A service socket in the back of a robot's head must be kept free of grease and splashes. Staff open it with a fingernail, and the cover must not get lost.

Datum: centre of the recess's floor; y across, x up, depth outward.

- Recess: 50 (y) × 22 (x), corner radius 8, walls drafted 1 degree. The head's outer face is about 5 mm out at the centre and leans 8 degrees, so the recess is deepest at its upper edge.
- Floor: 3 mm ABS, with two 3.2 mm holes at y=±17. Free space behind.
- Socket in the middle: its flange, 19 × 11, stands 1 mm out of the floor.
- The head is wiped daily. Opened perhaps monthly.
- 2,000 a year.

One soft moulding can be lid, seal, catch and tether at once, so it is injection moulded in TPE. It fills the recess without play, which a soft material allows, and follows the head's slope.

Walls and skin are about 2 mm thick. The inside is hollow and clears the socket's flange.

Two 3 mm pegs go through the floor's holes. Their barbs are 3.9 mm across, so they snap behind the ABS and pull out again by hand. One peg runs on for 15 mm as a thin tether with a 4.6 mm anchor at its end. Pulled open, the lid slides out that far, swings aside and stays on the head.

At the upper edge, where the recess is deepest, a notch 30 mm long and 1.5 mm wide lets a fingernail in. Behind it lies a pocket, so the nail hooks under the skin.

If the pocket were open to the hollow that holds the socket, the notch would be a hole of 30 × 1.5 mm that lets splashes and grease in to it. So the pocket is walled off: a wall 1.5 mm thick runs from the skin down to the floor, at x = 6 to 7.5, and joins the upper wall at both ends of the notch. It clears the socket's flange by 0.5 mm and leaves 2 mm of skin for the nail to hook under. The barbs begin to widen 0.1 mm inside the floor's holes and reach 3.2 mm at the back of the ABS, so they keep the wall's foot on the floor.

The part in FreeCAD (millimetres):

```python
"""USB lid, in the frame of the head's face: the centre of the recess's floor is at (118, 0, -126.5), with y across, x up and -z outward."""

import math
import FreeCAD as App
import Part
from FreeCAD import Vector

SIDES = (-1, 1)
WALL = 3
HEAD_DEPTH, HEAD_TILT = 115, 8  # the head's flat end, which the lid is flush with
HEAD_BACK = 0.989  # how far the end moves in per mm of inset
USB_X = 118
USB_LID = (50, 22)
USB_FLOOR = -126.5
LID_PEGS, PEG_D, TETHER_L = [(USB_X, side * 17) for side in SIDES], 3, 15


def slope(degrees):
    return math.tan(math.radians(degrees))


def rounded(width, height, radius, z):
    """A rounded rectangle round the lid's axis: width in y, height in x."""
    x, y = height / 2 - radius, width / 2 - radius
    corners = [(x, y), (-x, y), (-x, -y), (x, -y)]
    arcs = [Part.makeCircle(radius, Vector(USB_X + cx, cy, z), Vector(0, 0, 1), 90 * i, 90 * i + 90)
            for i, (cx, cy) in enumerate(corners)]
    edges = []
    for before, arc in zip([arcs[-1], *arcs[:-1]], arcs):
        edges += [Part.makeLine(before.Vertexes[-1].Point, arc.Vertexes[0].Point), arc]
    return Part.Wire(edges)


def turned(*profile):
    """A solid of revolution about z, from (radius, z)."""
    points = [Vector(radius, 0, z) for radius, z in profile]
    face = Part.Face(Part.makePolygon([*points, points[0]]))
    return face.revolve(Vector(0, 0, 0), Vector(0, 0, 1), 360)


def head_body(inset=0):
    """The part of the head behind its flat end, round the lid."""
    body = Part.makeBox(200, 200, 100, Vector(0, -100, 0))
    body.Placement = App.Placement(Vector(0, 0, HEAD_BACK * inset - HEAD_DEPTH), App.Rotation(Vector(0, 1, 0), HEAD_TILT))
    return body


def usb_recess(inset=0):
    width, height, radius = USB_LID[0] + 2 * inset, USB_LID[1] + 2 * inset, 8 + inset
    z, amount = USB_FLOOR + inset, 20
    grow = amount * slope(1)
    return Part.makeLoft([rounded(width, height, radius, z),
                          rounded(width + 2 * grow, height + 2 * grow, radius + grow, z - amount)], True, True)


def lid_hollow():
    """Room for the socket and, walled off from it, a pocket along the lid's upper edge, where a fingernail hooks under the skin."""
    edge = USB_X + USB_LID[1] / 2
    hollow = usb_recess(-2).translated(Vector(0, 0, 3))
    hollow = hollow.fuse(Part.makeBox(8, 30, 20, Vector(edge - 4, -15, USB_FLOOR + 1 - 20)))
    hollow = hollow.common(head_body(2))
    # the wall round the nail's pocket, 1.5 thick, keeps splashes from the socket
    wall = Part.makeBox(10, 33, 40, Vector(edge - 5, -16.5, USB_FLOOR - 20))
    wall = wall.cut(Part.makeBox(7, 30, 50, Vector(edge - 3.5, -15, USB_FLOOR - 25)))
    return hollow.cut(wall)


r, behind = PEG_D / 2, WALL - 0.1  # the barbs bear on the holes' edges, and keep the lid down on the floor
barb = [(0, -4), (r, -4), (r, behind), (r + 0.45, behind + 0.5), (r - 0.4, behind + 2.5)]
end = behind + TETHER_L

lid = usb_recess().common(head_body(-0.2)).cut(lid_hollow())
# two barbed pegs; one runs on as a tether with an anchor
peg = turned(*barb, (0, behind + 2.5)).translated(Vector(*LID_PEGS[0], USB_FLOOR))
tether = turned(*barb, (r - 0.4, end), (r + 0.8, end), (r - 0.5, end + 3), (0, end + 3)).translated(Vector(*LID_PEGS[1], USB_FLOOR))
lid = lid.fuse(peg).fuse(tether)
# for the fingernail
lid = lid.cut(Part.makeBox(3, 30, 40, Vector(USB_X + USB_LID[1] / 2 - 1.5, -15, USB_FLOOR - 20)))

result = lid.removeSplitter()
Part.show(result)
```
